This is the outer skin section of a drone's left front wing. Origin: spar centre at the inner joint; u outboard, y forward, z up, mm.

The spar, a 20 × 10 tube, runs toward the outer joint at (318, −126, 10) and ends at u 291. The wing section is 64.5 long at the inner joint and 62.7 at the outer, 14 thick, with its nose 22.5 ahead of the spar, set at 4.5°. The inner panel meets it on two 3 mm dowels, 16.5 ahead of and 22 behind the spar, 4 deep. At the outer joint a 12 × 4 tongue enters 22 deep on the spar line, with an M3 screw from below, 13 in.

Rotor pods hang at u 12 and 284, flat tops 8 below the spar. Each has M3 screws in 3.6 holes, 16 ahead and 26 behind, and two 3.5 holes 10 apart, 1 ahead. Each rotor lifts 19 N, 154 behind the spar. Wires reach both pods from the inner panel. Twenty a year.

Each rotor twists the wing with 19 × 0.154 = 2.9 N m, and its forward screw pulls with 19 × 128 / 42 = 58 N. The tube should carry the bending and twist, and the panel should spread the pods' load into it. Sintered PA12 gives the wing shape, pads and wire way in one piece.

Each pod gets a pad 22 mm wide and 52 mm long under the wing, with holes for two melted-in threaded inserts. Two 3 mm pegs on the pad fit the pod's holes and place it within 0.25 mm. Their play alone would let it turn by 0.5 / 10, or 2.9°; the two screws, 42 mm apart, stop it at 0.6 / 42, or 0.8°. Around the pads and at both ends the panel stays solid.

Between the pads there are three hollow bays with 1 mm skin and 2 mm ribs. Along the spar both skins thicken to meet the tube, whose bore has 0.3 mm of room for adhesive. A duct 6 × 8 mm runs behind the tube, with a slot down into each pad.

The part in build123d (millimetres):

```python
"""Front outer panel left, drawn as the right one and mirrored.

Coordinates are the aircraft's: x to the right, y forward, z up. The spar centre at the inner joint lies at (-560, 285.6, 51.8), and u runs toward -x.
"""

from functools import cache
from math import atan, cos, pi, radians, sin, sqrt, tan
from typing import NamedTuple
from build123d import *

class Station(NamedTuple):
    """A section of the wing loop: the spar's place, chord, leading edge ahead of the spar, thickness, lean seen from behind, incidence and camber."""

    x: float
    y: float
    z: float
    chord: float
    lead: float
    thick: float
    tilt: float
    incidence: float
    camber: float


V_ANGLE = 35
CAMBER = 0.03  # share of the chord, highest at the spar
FRONT_ROOT = Station(150, 400, 55, 106, 29, 17, 0, 4.5, CAMBER)
FRONT_KINK = Station(288, 393, 43, 66, 23, 14, 0, 4.5, CAMBER)
FRONT_CORNER = Station(997, 113, 66, 62, 22, 14, 0, 4.5, CAMBER)
REAR_CORNER = Station(992, -194, 248, 52, 19, 13.6, 0, 2, CAMBER)
REAR_KINK = Station(342, -387, 278, 110, 32, 16.5, 0, 2, CAMBER)
TAIL_CORNER = Station(122, -322, 124, 180, 47, 20, V_ANGLE, 2, CAMBER)
FRONT_SPLIT = 560
FRONT_END = 878
V_START = 150
REAR_SPLIT = 580
REAR_END = 912
KINK_ROUND = 9
SKIN, TRAILING_EDGE = 1, 1
RIB = 2
SPAR_W = 20
SPAR_H = 10
SPAR_R = 2
SPAR_PLAY = 0.3
SPAR_LAND = 19.4
FRONT_SPAR_X = (8, 851)
LOCATOR_D, LOCATOR_L, LOCATOR_PLAY = 3, 8, 0.2  # two dowels clock each panel on the last; two pegs place each front pod
FRONT_DOWELS, GULL_DOWELS, REAR_DOWELS = (16.5, -22), (23, -42), (21, -33)  # ahead of the spar
TONGUE_L, TONGUE_W, TONGUE_T, TONGUE_HOLES = 44, 12, 4, 26
TONGUE_PLAY, TONGUE_SEAT, LEAD_IN = 0.4, 5.4, 0.8
FRONT_TONGUE, REAR_TONGUE, TIP_TONGUE = 17.5, -55, 0  # ahead of the spar
FRONT_DUCT = (-12.9, -0.2, 6, 8)
FRONT_LIFT_X = (300, 572, 844)
FRONT_REACH = 154
PAD_DROP, PAD_W, PAD_H, PAD_SPAN = 8, 22, 5.5, (-31, 21)  # seat under the front wing
FRONT_POD_SCREWS = (128, 170)
POD_PEGS = [(-5, 155), (5, 155)]
POD_PEG_L = 2.4
POD_WIRE_Y = 139
M3_CLEAR = 3.4
M3_SINK = 6.8
M3_INSERT = 4
CUT = Mode.SUBTRACT
X, Y, Z = Vector(1, 0, 0), Vector(0, 1, 0), Vector(0, 0, 1)


def rod(start, end, d, mode=Mode.ADD):
    """A round boss or bore between two points."""
    way = Vector(end) - Vector(start)
    add(Solid.make_cylinder(d / 2, way.length, Plane(start, z_dir=way)), mode=mode, clean=False)


def block(xs, ys, zs, mode=Mode.ADD, on=Plane.XY):
    """A pad or pocket between limits on a plane's three axes."""
    corner = on.from_local_coords((min(xs), min(ys), min(zs)))
    sizes = (max(v) - min(v) for v in (xs, ys, zs))
    add(Solid.make_box(*sizes, Plane(corner, on.x_dir, on.z_dir)), mode=mode, clean=False)


def plate(on, w, h, r, depth, mode=Mode.ADD):
    """A pad or pocket with round corners, standing on a plane."""
    with BuildSketch(on) as outline:
        RectangleRounded(w, h, r)
    extrude(outline.sketch, amount=depth, dir=on.z_dir, mode=mode, clean=False)


def countersink(seat, inward, depth):
    """The hole for an M3 countersunk screw whose head lies at seat."""
    with BuildSketch(Plane(seat, x_dir=Plane(seat, z_dir=inward).x_dir, z_dir=Plane(seat, z_dir=inward).x_dir.cross(inward))) as half:
        Polygon((0, -15), (M3_SINK / 2, -15), (M3_SINK / 2, 0), (3.36, 0), (M3_CLEAR / 2, 1.66), (M3_CLEAR / 2, depth), (0, depth), align=None)
    revolve(half.sketch, Axis(seat, inward), mode=CUT, clean=False)


def lead_in(mouth, w, h):
    """Flares the mouth of a socket w by h that runs along the plane's Z."""
    add(Solid.make_loft([Wire.make_rect(w + 2 * grow, h + 2 * grow, mouth.offset(depth)) for depth, grow in ((-3, 2 * LEAD_IN), (-1, 2 * LEAD_IN), (3, -LEAD_IN))], ruled=True), mode=CUT, clean=False)


def peg(root, way, length):
    """A locating peg with a tapered tip."""
    rod(root - way * 1.5, root + way * (length - LEAD_IN), LOCATOR_D)
    add(Solid.make_cone(LOCATOR_D / 2, LOCATOR_D / 2 - 0.6, LEAD_IN, at(root + way * (length - LEAD_IN), way)), clean=False)


def both(v):
    return -v, v


def at(origin, z=Z, x=None):
    return Plane(origin, x_dir=x, z_dir=z) if x else Plane(origin, z_dir=z)


def shifted(plane, x=0, y=0, z=0, flip=False):
    return Plane(plane.from_local_coords((x, y, z)), plane.x_dir, -plane.z_dir if flip else plane.z_dir)


def blend(weights, stations):
    return Station(*(sum(w * v for w, v in zip(weights, column)) for column in zip(*stations)))


def between(a, b, x):
    share = (x - a.x) / (b.x - a.x)
    return blend((1 - share, share), (a, b))


def root_wing(x):
    return between(FRONT_ROOT, FRONT_KINK, x)


def front_wing(x):
    return between(FRONT_KINK, FRONT_CORNER, x)


def v_wing(x):
    return between(TAIL_CORNER, REAR_KINK._replace(tilt=V_ANGLE), x)


def rear_wing(x):
    return between(REAR_KINK, REAR_CORNER, x)


def upward(s):
    return Vector(-sin(radians(s.tilt)), 0, cos(radians(s.tilt)))


def spot(s, ahead=0, above=0):
    """A point of a section, measured from the spar along the mean line and above it."""
    droop = s.camber * s.chord * (ahead / (s.lead if ahead > 0 else s.chord - s.lead)) ** 2
    return Vector(s.x, s.y + ahead, s.z) + upward(s) * (above + ahead * tan(radians(s.incidence)) - droop)


def spanwise(wing):
    return (spot(wing(400)) - spot(wing(300))).normalized()


def on_spar(wing, x, ahead=0, above=0):
    """A cross-section of the spar, or of a lane beside it: X forward, Y upward, Z outboard."""
    s, way = wing(x), spanwise(wing)
    chord = Y + upward(s) * tan(radians(s.incidence))
    return shifted(Plane(spot(s), chord - way * way.dot(chord), way), ahead, above)


def half_depth(u, thick, edge=TRAILING_EDGE):
    """NACA four-digit thickness at the share u of the chord, with a blunt trailing edge."""
    return 5 * thick * (0.2969 * sqrt(u) - 0.126 * u - 0.3516 * u**2 + 0.2843 * u**3 - 0.1036 * u**4) + edge / 2 * u**2


def profile(chord, thick, inset=0, last=1, edge=TRAILING_EDGE):
    """Points (behind the leading edge, above the chord) round an aerofoil, or round the room inside its skin."""
    upper = []
    for k in range(1, 10):
        u = last * (1 - cos(k * pi / 18))
        lean = atan((half_depth(u + 1e-4, thick, edge) - half_depth(u, thick, edge)) / (1e-4 * chord))
        upper.append((u * chord + inset * sin(lean), half_depth(u, thick, edge) - inset * cos(lean)))
    return [*upper[::-1], (inset, 0), *((back, -up) for back, up in upper)]


def closed(points):
    return Wire([Edge.make_spline(points, parameters=list(range(len(points)))), Edge.make_line(points[-1], points[0])])


def wing_loft(stations, inset=0, last=1, frame=Plane.XY):
    return Solid.make_loft([closed([frame.to_local_coords(spot(s, s.lead - back, up)) for back, up in profile(s.chord, s.thick, inset, last)]) for s in stations])


def run_length(wing, start, end):
    return (spot(wing(end)) - spot(wing(start))).length


def bays(wing, start, end, count, last=0.84):
    """The rooms between a panel's ribs, ahead of and behind the spar."""
    pitch = (end - start + RIB) / count
    add([wing_loft([wing(start + k * pitch), wing(start + (k + 1) * pitch - RIB)], SKIN, last) for k in range(count)], clean=False)
    block(both(SPAR_LAND / 2), both(20), (-20, run_length(wing, start, end) + 20), CUT, on_spar(wing, start))


def duct(wing, start, end, ahead, above, w, h):
    plate(on_spar(wing, start, ahead, above), w, h, 2, run_length(wing, start, end), CUT)


def spar_bore(wing, start, end):
    plate(on_spar(wing, start), SPAR_W + SPAR_PLAY, SPAR_H + SPAR_PLAY, SPAR_R + SPAR_PLAY / 2, run_length(wing, start, end), CUT)


def gull_kink(start, end):
    """Sections round the rear wing's kink, which runs from 0 to 1."""
    corners = [v_wing(REAR_KINK.x - KINK_ROUND * cos(radians(V_ANGLE))), REAR_KINK._replace(tilt=V_ANGLE / 2), rear_wing(REAR_KINK.x + KINK_ROUND)]
    return [blend(((1 - t) ** 2, 2 * t * (1 - t), t * t), corners) for t in (start + (end - start) * k / 3 for k in range(4))]


PANEL_JOINTS = [
    [at(spot(joint, ahead), spanwise(wing)).offset(-LOCATOR_L / 2) for ahead in dowels]
    for joint, dowels, wing in (
        (FRONT_KINK, FRONT_DOWELS, front_wing), (front_wing(FRONT_SPLIT), FRONT_DOWELS, front_wing),
        (gull_kink(0, 0.5)[-1], GULL_DOWELS, rear_wing), (rear_wing(REAR_SPLIT), REAR_DOWELS, rear_wing),
    )
]


def dowel_holes(*joints):
    for place in (place for joint in joints for place in PANEL_JOINTS[joint]):
        rod(place.offset(-0.2).origin, place.offset(LOCATOR_L + 0.2).origin, LOCATOR_D + LOCATOR_PLAY, CUT)


def tongue_place(wing, x, ahead, way=None):
    """The middle of a tongue in the joint at x: X along it, Z upward."""
    way = way or spanwise(wing)
    return Plane(spot(wing(x), ahead), way, upward(wing(x)) - way * way.dot(upward(wing(x))))


TONGUES = dict(
    front=tongue_place(root_wing, FRONT_ROOT.x, FRONT_TONGUE),
    rear=tongue_place(v_wing, V_START, REAR_TONGUE),
    foot=tongue_place(front_wing, FRONT_END, TIP_TONGUE, X),
    head=tongue_place(rear_wing, REAR_END, TIP_TONGUE, X),
)


def tongue_screw(tongue, end):
    return at(tongue.from_local_coords((end * TONGUE_HOLES / 2, 0, -TONGUE_SEAT)), -tongue.z_dir, tongue.x_dir)


def tongue_socket(tongue, end):
    """The socket for a tongue's inner (-1) or outer (1) end, and the hole for its screw."""
    depth = TONGUE_T + TONGUE_PLAY
    plate(tongue.offset(-depth / 2), TONGUE_L + 1, TONGUE_W + TONGUE_PLAY, 4, depth, CUT)
    lead_in(at(tongue.origin, tongue.x_dir * end, tongue.y_dir), TONGUE_W + TONGUE_PLAY, depth)
    countersink(tongue_screw(tongue, end).origin, tongue.z_dir, TONGUE_SEAT + 3.4)


FRONT_PODS = [at(spot(front_wing(x)) - Vector(0, FRONT_REACH, PAD_DROP), Z, X) for x in FRONT_LIFT_X]


def pod_pad(pod):
    """A front pod's seat under the wing, with two pegs, holes for two inserts and a slot for the wires."""
    plate(at(pod.from_local_coords((0, FRONT_REACH + sum(PAD_SPAN) / 2, 0)), Z, X), PAD_W, PAD_SPAN[1] - PAD_SPAN[0], PAD_W / 2 - 0.5, PAD_H)
    for place in POD_PEGS:
        peg(pod.from_local_coords(place), -Z, POD_PEG_L)
    for y in FRONT_POD_SCREWS:
        rod(pod.from_local_coords((0, y, -1)), pod.from_local_coords((0, y, 6.8)), M3_INSERT, CUT)
    along = Vector(spanwise(front_wing).X, spanwise(front_wing).Y)
    plate(at(pod.from_local_coords((0, POD_WIRE_Y + 0.7, -1)), Z, along), 17, 7, 3, PAD_DROP, CUT)


@cache
def make_front_outer_right():
    with BuildPart() as room:
        bays(front_wing, FRONT_LIFT_X[1] + PAD_W / 2 + RIB, FRONT_LIFT_X[2] - PAD_W / 2 - RIB, 3)
    with BuildPart() as panel:
        add(wing_loft([front_wing(FRONT_SPLIT), front_wing(FRONT_END)]))
        add(room.part, mode=CUT, clean=False)
        for pod in FRONT_PODS[1:]:
            pod_pad(pod)
        dowel_holes(1)
        spar_bore(front_wing, FRONT_SPLIT - 10, FRONT_SPAR_X[1] + 0.5)
        duct(front_wing, FRONT_SPLIT - 10, FRONT_SPAR_X[1] + 3, *FRONT_DUCT)
        tongue_socket(TONGUES["foot"], -1)
    return panel.part


make = make_front_outer_right

with BuildPart() as piece:
    mirror(make(), Plane.YZ)

result = piece.part
```
